Seals a motor's die-cast terminal box against the flat pad of the frame.

- The box's foot has a recess 39.6 square with corners of radius 3.3, and 0.8 deep. When the screws are tight, the metal rim round it touches the pad.
- Inside the recess opens a wiring room 31.5 square. Its four corners are filled by bosses that reach 3.8 inward from the screw centres.
- Four M3 screws pass through on a 27 square, sharing the recess's centre.
- The wiring room must stay open for leads and an earth screw.
- It must keep out water when hosed, and to IP67 when dipped, next to a frame at up to 120 °C.
- One per motor, 5,000 a year.

The rim fixes the closed height at 0.8 mm, so the free thickness alone sets the squeeze. A 1 mm sheet is pressed by 20 %, enough for a soft flat seal without heavy screw load. Silicone stands 120 °C and keeps its spring.

The outline is 39.2 mm square, 0.2 mm inside the recess all round, so it drops in and has somewhere to bulge. Along each side the band is 3.85 mm wide. At the corners it reaches 4.8 mm inward from the screw centres, which leaves 3.2 mm of rubber between each hole and the gasket's opening. The last 1 mm hangs past the metal bosses and is not pressed, so beside the box's 3.4 mm screw holes a width of 2.1 mm seals against water that follows the screws down. The 3.2 mm holes fit closely round the M3 screws.

It is flat with plain edges throughout, so a steel-rule die cuts it from sheet and no mould is needed.

The model, in FreeCAD:

```python
"""Box gasket."""

import math
import FreeCAD as App
import Part
from FreeCAD import Vector

STOCK = 0.5  # the cast box's machining allowance; here it only reduces the radius of the opening's corners
CAST_R = 2
WELL_W = 31.5
WELL_BOSS_R = 3.8
POWER_HOLES = 27
GASKET_T = 1
GASKET_HOLE_D = 3.2
GASKET_BOSS_R = 4.8
BOX_RECESS_W, BOX_RECESS_R = 39.6, 3.3  # the gasket's; the rim round it stands on the bare pad, and earths the box
GASKET_PLAY = 0.2


def square_of(span, x=0, y=0):
    return [(x + i * span / 2, y + j * span / 2) for i, j in ((-1, -1), (1, -1), (1, 1), (-1, 1))]


def upright_edges(shape):
    return [e for e in shape.Edges if abs(e.CenterOfMass.z - GASKET_T / 2) < 0.01]


def square_plate(width, x=0, y=0):
    return Part.makeBox(width, width, GASKET_T, Vector(x - width / 2, y - width / 2, 0))


def rounded_plate(width, radius, x=0, y=0):
    plate = square_plate(width, x, y)
    return plate.makeFillet(radius, upright_edges(plate))


def well(hole_span, boss_r=WELL_BOSS_R):
    """The wiring room under a receptacle, with a boss in each corner."""
    room = square_plate(WELL_W)
    for x, y in square_of(hole_span):
        room = room.cut(
            rounded_plate(4 * boss_r, boss_r - 1, x + math.copysign(boss_r, x), y + math.copysign(boss_r, y))
        )
    corners = [
        e for e in upright_edges(room)
        if max(abs(e.CenterOfMass.x), abs(e.CenterOfMass.y)) > WELL_W / 2 - 0.01
    ]
    return room.makeFillet(CAST_R - STOCK, corners)


BOX_GASKET_W = BOX_RECESS_W - 2 * GASKET_PLAY

gasket = rounded_plate(BOX_GASKET_W, BOX_RECESS_R)
gasket = gasket.cut(well(POWER_HOLES, GASKET_BOSS_R))
for x, y in square_of(POWER_HOLES):
    gasket = gasket.cut(Part.makeCylinder(GASKET_HOLE_D / 2, GASKET_T, Vector(x, y, 0)))

result = gasket
Part.show(result)
```
